A lid is needed for the open top of a drone's fuselage, 100 a year, to keep rain and sun off the electronics while a satellite receiver and compass beneath it work through it. With y to the tail and z from the frame's top, it lies on a ledge at z = 1.5 inside a rim up to z = 3, whose opening is 122 mm wide and runs from y −253.5 to 282, narrowing beyond y = −218 and 219 to 69.5 and 71.7 mm; threaded points are at (±52, ±209), and a foam strip on the ledge pushes up with about 25 N. Below it stand an autopilot 39 × 54 mm at y = 10, up to z = 16, cable loops up to about z = 21 at x = ±33, y = −70, and an 11 × 22 mm push button at y = 118 whose top, at z = 28, must be reachable. A foam collar round the button, 17.4 × 28.4 mm outside, seals against the lid's underside at about z = 26.

The receiver rules out metal and carbon. ASA passes its signals and stands up to sunlight. At 100 a year, a hot sheet drawn over one plug needs far less tooling than an injection mould, and a router then cuts the outline and holes.

The sheet is 1.4 mm thick. Its flat edge lies on the ledge with 0.5 mm to the rim all round, and its top stays just below the rim.

A hump clears the contents. It is 33 mm high at y = −92, just ahead of the cable loops, and falls to 23 mm near the tail. All its sides slope, so the sheet releases from the plug, and the ridges have a 2 mm inner radius. The facets also stiffen the long edges, which have screws only near their ends.

The button's opening is 12 × 23 mm, 0.5 mm clear on each side; the sheet laps the foam collar by 2.7 mm all round, which keeps rain out of that gap. The screw holes are 4 mm for M3, to take up the error across the fuselage.

CAD program (FreeCAD, mm):

```python
"""Top cover."""

import FreeCAD as App
import Part
from FreeCAD import Vector

COVER_HOLE_D = 4
HULL_X = 63
LEDGE_Z = 1.5
COVER_GAP = 0.5
NOSE_Y, TAIL_Y = -262, 284
HULL_PLAN = [(35, NOSE_Y), (HULL_X, -223), (HULL_X, 223), (37.5, TAIL_Y)]
COVER_PLAN = [(34.5, -253), (60.5, -218), (60.5, 219), (35.5, 281.5)]
COVER_T, RIDGE_R = 1.4, 2
COVER_SCREW_X, COVER_SCREW_Y = 52, 209
RIDGE_FRONT, RIDGE_REAR = (24, -92, 33), (32.5, 276, 23)
HUMP_X, HUMP_FRONT_Y, HUMP_WAIST_Y, HUMP_TAIL = 57, -185, 135, (33.5, 278.5)
BONNET_TOP, BONNET_TIP_Y, BONNET_SIDE_Y = (33, -150, 16), -249, -170
BUTTON_Y = 118
BUTTON_W = 11
BUTTON_L = 22
BUTTON_R = 2
CLEAR_THROUGH = 100
SIDES = (-1, 1)


def both_sides(half):
    """A whole outline from its +x half."""
    return [*half, *[(-x, y) for x, y in reversed(half)]]


def prism(corners, height):
    """A straight-sided block standing on the ledge."""
    points = [Vector(x, y, LEDGE_Z) for x, y in corners]
    return Part.Face(Part.makePolygon(points + points[:1])).extrude(Vector(0, 0, height))


def grid(x_pitch, y_pitch, y=0):
    return [(sx * x_pitch / 2, y + sy * y_pitch / 2) for sy in SIDES for sx in SIDES]


COVER_SCREWS = grid(2 * COVER_SCREW_X, 2 * COVER_SCREW_Y)


def facet(a, b, c):
    """The plane through three points, facing upward."""
    a, b, c = Vector(*a), Vector(*b), Vector(*c)
    normal = (b - a).cross(c - a)
    normal.normalize()
    if normal.z < 0:
        normal = normal * -1
    return App.Placement(a, App.Rotation(Vector(0, 0, 1), normal))


def faceted(y_from, y_to, facets, skin):
    """A block cut down to one sheet under the facets, which are given for the +x side, with rounded ridges and a skin."""
    block = Part.makeBox(4 * HULL_X, y_to - y_from, CLEAR_THROUGH,
                         Vector(-2 * HULL_X, y_from, LEDGE_Z - 2 * RIDGE_R))
    for points in facets:
        for side in SIDES:
            above = Part.makeBox(2000, 2000, 1000, Vector(-1000, -1000, -COVER_T - RIDGE_R))
            above.Placement = facet(*[(side * x, y, z) for x, y, z in points])
            block = block.cut(above)
    block = block.removeSplitter().Solids[0]
    return block.makeOffsetShape(RIDGE_R + skin, 1e-4, inter=True, join=0)


def cover_swell(skin=0.0):
    """The room under the cover's hump and bonnet; with a skin, their outside."""
    base = LEDGE_Z + COVER_T
    ridge = [RIDGE_FRONT, (0, *RIDGE_FRONT[1:])]
    flank = [(HUMP_X, HUMP_FRONT_Y, base), (HUMP_X, HUMP_WAIST_Y, base), RIDGE_FRONT]
    tip = (BONNET_TOP[0], BONNET_TIP_Y, base)
    hump = [[*ridge, RIDGE_REAR], [*ridge, (0, HUMP_FRONT_Y, base)], flank,
            [flank[1], (*HUMP_TAIL, base), RIDGE_REAR], [(*HUMP_TAIL, base), (0, HUMP_TAIL[1], base), RIDGE_REAR]]
    bonnet = [[BONNET_TOP, tip, (0, BONNET_TIP_Y, base)], [BONNET_TOP, tip, (HUMP_X, BONNET_SIDE_Y, base)], flank]
    swell = faceted(NOSE_Y, TAIL_Y, hump, skin)
    return swell.fuse(faceted(NOSE_Y, RIDGE_FRONT[1], bonnet, skin)).removeSplitter()


cover = cover_swell(COVER_T)
cover = cover.fuse(prism(both_sides(HULL_PLAN), COVER_T)).removeSplitter()
cover = cover.common(prism(both_sides(COVER_PLAN), CLEAR_THROUGH))
cover = cover.cut(cover_swell())

for x, y in COVER_SCREWS:
    cover = cover.cut(Part.makeCylinder(COVER_HOLE_D / 2, CLEAR_THROUGH, Vector(x, y, LEDGE_Z)))

hole_w, hole_l = BUTTON_W + 2 * COVER_GAP, BUTTON_L + 2 * COVER_GAP
button_hole = Part.makeBox(hole_w, hole_l, CLEAR_THROUGH, Vector(-hole_w / 2, BUTTON_Y - hole_l / 2, LEDGE_Z))
uprights = [e for e in button_hole.Edges if e.BoundBox.ZLength > CLEAR_THROUGH / 2]
cover = cover.cut(button_hole.makeFillet(BUTTON_R + COVER_GAP, uprights))

result = cover.removeSplitter()
Part.show(result)
```
